On the robot's left side, biocide fog arrives through a level duct and has to leave downwards through a nozzle. This part turns it, and joins four neighbours.

Take the point where the duct and nozzle axes cross at right angles as zero. The duct comes from the robot's side. It is 40 mm across, has a 36 mm bore and ends 22 mm short of zero. The nozzle's shoulder is 40 mm below; its spigot is 39.9 mm across and 10 mm long. A cap closes the outer end, with its shoulder 42 mm out and a spigot 49.9 mm across and 10 mm long. At the rear, 38 mm back, a support bears flat against the part. Two M5 screws come through it, 18 mm below the duct's axis and 18 mm to each side, and reach in 9 mm.

Flow is about 40 m³/h of wet, corrosive fog. We build 50 a year.

Four neighbours need true round seats or flat faces at right angles, at only 50 a year. I mill the part from a block of 6061-T6, 84 × 76 × 80 mm. It stays bare; how long it stands the biocide is to be tested. A casting would be lighter, but needs a pattern and a core and would still be machined.

From the outer side a 50 mm chamber goes in 58 mm. The duct's 40.4 mm seat is bored on through it, 26 mm long. From below, a 40 mm bore 30 mm deep breaks into the chamber and takes the nozzle. With the screw holes at the rear, that makes three sides to machine. Cap, nozzle and duct are bonded in.

Fog at 40 m³/h slows from 11 m/s in the duct to under 6 m/s across the chamber, where it turns. The M5 threads are 14 mm deep and stop 4 mm short of the chamber, so they don't leak.

The model, in CadQuery:

```python
"""Left outlet."""

import cadquery as cq

OUTLET_W, OUTLET_D, OUTLET_H = 84, 76, 80
OUTLET_SCREWS = [(18, -18), (-18, -18)]
OUTLET_ROOM, OUTLET_ROOM_DEEP, OUTLET_DROP, OUTLET_TAP = 50, 58, 30, 14
TUBE_GAP = 0.4
DUCT_D = 40


def make_left_outlet():
    x, y, z = OUTLET_W / 2, OUTLET_D / 2, OUTLET_H / 2
    head = cq.Workplane("XY").box(OUTLET_W, OUTLET_D, OUTLET_H)
    duct = cq.Workplane("YZ").circle((DUCT_D + TUBE_GAP) / 2).extrude(x, both=True)
    room = (
        cq.Workplane("YZ", origin=(x - OUTLET_ROOM_DEEP, 0, 0))
        .circle(OUTLET_ROOM / 2)
        .extrude(OUTLET_ROOM_DEEP)
    )
    drop = cq.Workplane("XY", origin=(0, 0, -z)).circle(DUCT_D / 2).extrude(OUTLET_DROP)
    screws = (
        cq.Workplane("XZ", origin=(0, y, 0))
        .pushPoints(OUTLET_SCREWS)
        .circle(5 / 2)
        .extrude(OUTLET_TAP)
    )
    return head.cut(duct).cut(room).cut(drop).cut(screws)


result = make_left_outlet()
```
